The guide closes the top of a hydraulic knee damper, steers its 10 mm rod and cushions the end of the stroke. Zero is the cylinder's top face. Below it the cylinder has an M28 × 1 thread for 6.5 mm, then a 26.4 mm bore with an outlet port at -15.7 mm. The guide carries a bush 19 mm across and 10 mm long, a 10 × 18 × 5 rod seal and a snap-in wiper for a 15 × 2 groove under a 13.6 mm lip. At full extension the piston's shoulder stands at -24.5 mm, its 19.1 mm spigot at -17.5 and its 12 mm boss at -13. The rod's eye comes down to 21 mm. Pressure reaches 160 bar, and 400 are needed yearly.

All working surfaces are round about the rod, so the guide is turned in one piece from 6061-T6 and anodised. The full pressure lifts it with 16 × 469 = 7.5 kN. On 4.5 mm of thread that is 7,500 / (π × 28 × 4.5 × 0.5) = 38 MPa.

Its nose reaches down to -22 mm with a 19.2 mm bore. The piston's spigot enters this by 4.5 mm and shuts the main way out. Oil outside the spigot must then leave by a 0.6 mm bleed and the 0.04 mm gaps round spigot and nose, which helps to slow the stop.

A groove round the nose links two 3 mm outlets with the port, so it does not matter where the thread comes to rest. An O-ring above seals the bore.

Bush and seal go in from below, the wiper from above. The top ends at 17 mm, 4 mm short of the eye, with two spanner holes.

The part in build123d (millimetres):

```python
"""Rod guide. Oil leaves the upper chamber through its nose. Over the last 12 degrees of extension the piston's spigot plugs the nose, and only the bleed and the narrow gaps round spigot and nose stay open."""

from build123d import *

LEAD = 0.4  # lead-in chamfer
ROD_D = 10
UPPER_BORE = 26.4
CYLINDER_TOP = 123
GUIDE_THREAD, GUIDE_THREAD_L, GUIDE_L, GUIDE_RING_Z = 28, 6.5, 22, -10.8
GUIDE_D, GUIDE_STEP, GUIDE_TOP_D, GUIDE_H = 30, 13, 24, 17
GUIDE_BUSH_D, GUIDE_BUSH_L, GUIDE_BUSH_Z, SEAL_D, SEAL_ROOM, SPANNER_CIRCLE = 19, 10, -11.5, 18, 6, 18.8
WIPER_D, WIPER_H, WIPER_GROOVE, WIPER_LIP_D = 15, 3, 2, 13.6  # the wiper's heel snaps in under a lip
CUSHION_D, CUSHION_GROOVE_D, CUSHION_BLEED, CUSHION_BLEED_X = 19.2, 22.6, 0.6, 12.2
PORT_D = 3
UPPER_PORT_Z = 107.3
UP = (Align.CENTER, Align.CENTER, Align.MIN)
DOWN = (Align.CENTER, Align.CENTER, Align.MAX)


def half_section(*points):
    """The outline, as radius and height, of a piece that is revolved about Z."""
    return Plane.XZ * Face(Wire.make_polygon(points))


def ring_groove(radius, z, cord):
    """Points, upward, of the groove for an O-ring that seals in a bore of that radius."""
    floor, half = radius - 0.82 * cord, 0.65 * cord
    return [(radius - 0.04, z - half), (floor, z - half), (floor, z + half), (radius - 0.04, z + half)]


CUSHION_PORT_Z = UPPER_PORT_Z - CYLINDER_TOP


def guide_section():
    """The rod guide, which is the cylinder's grey cap; z = 0 is the cylinder's top."""
    r, pilot, thread, cap, crown = ROD_D / 2 + 0.15, UPPER_BORE / 2 - 0.04, GUIDE_THREAD / 2, GUIDE_D / 2, GUIDE_TOP_D / 2
    wiper, seat, low, high = GUIDE_H - WIPER_H, GUIDE_BUSH_Z + GUIDE_BUSH_L, CUSHION_PORT_Z - PORT_D / 2, CUSHION_PORT_Z + PORT_D / 2
    return half_section(
        (CUSHION_D / 2 + LEAD, -GUIDE_L), (pilot - LEAD, -GUIDE_L), (pilot, LEAD - GUIDE_L), (pilot, low), (CUSHION_GROOVE_D / 2, low), (CUSHION_GROOVE_D / 2, high), (pilot, high),
        *ring_groove(UPPER_BORE / 2, GUIDE_RING_Z, 1.5), (pilot, -GUIDE_THREAD_L - 0.1), (thread, 0.7 - GUIDE_THREAD_L), (thread, -2), (thread - 0.8, -2), (thread - 0.8, 0),
        (cap, 0), (cap, GUIDE_STEP - 1.5), (cap - 1.5, GUIDE_STEP), (crown, GUIDE_STEP), (crown, GUIDE_H - 1), (crown - 1, GUIDE_H),
        (WIPER_LIP_D / 2, GUIDE_H), (WIPER_LIP_D / 2, wiper + WIPER_GROOVE), (WIPER_D / 2, wiper + WIPER_GROOVE), (WIPER_D / 2, wiper), (r, wiper),
        (r, seat + SEAL_ROOM), (SEAL_D / 2, seat + SEAL_ROOM), (SEAL_D / 2, seat), (GUIDE_BUSH_D / 2, seat),
        (GUIDE_BUSH_D / 2, GUIDE_BUSH_Z), (CUSHION_D / 2, GUIDE_BUSH_Z - LEAD), (CUSHION_D / 2, LEAD - GUIDE_L))


SPANNER_HOLES, SPANNER_HOLE = [(0, SPANNER_CIRCLE / 2), (0, -SPANNER_CIRCLE / 2)], (2.5, 3)

with BuildPart() as guide:
    revolve(guide_section(), Axis.Z)
    with Locations(Plane.XZ * Pos(0, CUSHION_PORT_Z)):
        Cylinder(PORT_D / 2, GUIDE_D, mode=Mode.SUBTRACT)
    with Locations((CUSHION_BLEED_X, 0, -GUIDE_L)):
        Cylinder(CUSHION_BLEED / 2, GUIDE_L + CUSHION_PORT_Z, align=UP, mode=Mode.SUBTRACT)
    with Locations(*[(x, y, GUIDE_H) for x, y in SPANNER_HOLES]):
        Cylinder(SPANNER_HOLE[0] / 2, SPANNER_HOLE[1], align=DOWN, mode=Mode.SUBTRACT)

result = guide.part
```
